The long sides of a warehouse robot need a cover against shoes, passing carts and dust, from 25 to 186 mm above the floor; 400 a year. Measured from mid-length, the frame offers M4 threads at 342 mm each way, 38 and 173 mm up, and at 320 mm each way, 173 mm up. They sit in flat frame flanges that begin 310 mm from the middle. Corner guards overlap the cover from 332 mm outward and share the outer screws. Behind it, a drive wheel turns 28.8 mm inside the cover's outer face. Fitters take it off to reach the drives.

Between the frame's flanges the cover spans 620 mm unsupported, and a flat sheet would drum and dent there. I fold the upper and lower edges inward by 18 mm, which stiffens 1.5 mm 5052 enough to stay light. The folds end almost 11 mm short of the wheel.

They run 305 mm each way from the middle and stop 5 mm before the frame's flanges, with 2 mm relief cuts at their ends. Beyond that the sheet goes on flat to 360 mm, so it lies tight on the frame and 28 mm under each corner guard, with no open seam.

All six holes are 5.5 mm for M4 screws, because a welded frame doesn't put its threads exactly where they are drawn. Two of the screws lie inside the guards' edges and hold the panel while the guards are off. It is laser cut, bent and powder coated.

The part in CadQuery (millimetres):

```python
"""Side panel."""

import cadquery as cq

WIDTH = 650
SKIRT_Z = 25
SKIRT_TOP = 186
GUARD_T = 1.2
PANEL_T = 1.5
GUARD_X = 332
PANEL_LAP = 28  # a panel runs on under the guard
PANEL_Y = WIDTH / 2 - GUARD_T
COVER_HOLE = 5.5  # for the M4 screws of panels and covers, with room for welding and heat
SKIRT_SCREW_Z = (38, 173)
GUARD_SCREW_X = 342
PANEL_SCREW_X = 320
BOTH = (1, -1)


def along_y(y):
    """A workplane at y with u = x and v = z; it is extruded toward -y."""
    return cq.Workplane("XZ", origin=(0, y, 0))


half, flange = GUARD_X + PANEL_LAP, 305
panel = (
    along_y(PANEL_Y)
    .center(0, (SKIRT_Z + SKIRT_TOP) / 2)
    .rect(2 * half, SKIRT_TOP - SKIRT_Z)
    .extrude(PANEL_T)
    .edges("|Y")
    .fillet(2)
)

# room for the stiffening flanges, with their bend reliefs
panel = panel.cut(
    along_y(PANEL_Y)
    .pushPoints([(0, z) for z in (SKIRT_Z, SKIRT_TOP)])
    .rect(2 * flange, 4 * PANEL_T)
    .extrude(PANEL_T)
)
panel = panel.cut(
    along_y(PANEL_Y)
    .pushPoints([(s * (flange + 1), z) for s in BOTH for z in (SKIRT_Z, SKIRT_TOP)])
    .rect(2, 6 * PANEL_T)
    .extrude(PANEL_T)
)

flanges = (
    cq.Workplane("YZ", origin=(-flange, 0, 0))
    .polyline([
        (PANEL_Y - 18, SKIRT_Z),
        (PANEL_Y, SKIRT_Z),
        (PANEL_Y, SKIRT_TOP),
        (PANEL_Y - 18, SKIRT_TOP),
        (PANEL_Y - 18, SKIRT_TOP - PANEL_T),
        (PANEL_Y - PANEL_T, SKIRT_TOP - PANEL_T),
        (PANEL_Y - PANEL_T, SKIRT_Z + PANEL_T),
        (PANEL_Y - 18, SKIRT_Z + PANEL_T),
    ])
    .close()
    .extrude(2 * flange)
)
flanges = flanges.edges("|X").edges(">>Y[-2]").fillet(PANEL_T)  # inside of the bends
flanges = flanges.edges("|X").edges(">>Y").fillet(2 * PANEL_T)  # outside of the bends
panel = panel.union(flanges)

screws = [(s * GUARD_SCREW_X, z) for s in BOTH for z in SKIRT_SCREW_Z]
screws += [(s * PANEL_SCREW_X, SKIRT_SCREW_Z[1]) for s in BOTH]
panel = panel.cut(along_y(PANEL_Y).pushPoints(screws).circle(COVER_HOLE / 2).extrude(PANEL_T))

result = panel
```
